On a tracked chassis, an upright 12 mm motor plate is welded edge-on to the rear face of a cross beam. The plate stands 57 mm higher than the beam, and that upper part needs tying down. Design the tie.

Datum: the corner where the plate's front edge meets the level of the beam's top.

- Beam: steel tube 40 mm deep from the datum, 60 mm high, with a 3 mm wall and 6 mm outside corner radii.
- A weld already fills the corner between plate and beam.
- The plate takes up to 168 N m of drive torque, in either direction, in its own plane.
- Keep within the plate's height and the beam's depth.
- Mud and stones.
- 200 a year.

A flat triangle in line with the plate carries the torque as push and pull in its own plane. I cut it by laser from 6 mm S235, which leaves 3 mm of the plate's edge on each side for a fillet weld.

It is 50 mm high and 32 long. The foot starts 6 mm out, where the beam's rounded corner ends, and stops 2 mm before the far corner begins. The same 6 mm snipe clears the existing weld.

If the gusset took all the torque, the force at the middle of its upright weld, 88 mm above the beam's underside, would be 168,000 / 88 = 1,910 N. Acting 28 mm above the foot, it bends the 26 x 6 mm section to 53,500 / 676 = 79 MPa. Both tips are left 8 mm wide, so the weld can wrap round them.

The model, in build123d:

```python
"""Motor plate gusset. Ties the motor plate's edge, on x = 0, to the main beam's top, on y = 0; its snipe clears the weld between the two."""

from build123d import *

PAD_T = 6
PLATE_GUSSET_L, PLATE_GUSSET_H, PLATE_GUSSET_TIP, PLATE_GUSSET_SNIPE = 32, 50, 8, 6

with BuildPart() as gusset:
    with BuildSketch():
        Polygon((PLATE_GUSSET_SNIPE, 0), (PLATE_GUSSET_L, 0), (PLATE_GUSSET_L, PLATE_GUSSET_TIP), (PLATE_GUSSET_TIP, PLATE_GUSSET_H), (0, PLATE_GUSSET_H), (0, PLATE_GUSSET_SNIPE), align=None)
    extrude(amount=PAD_T)

result = gusset.part
```
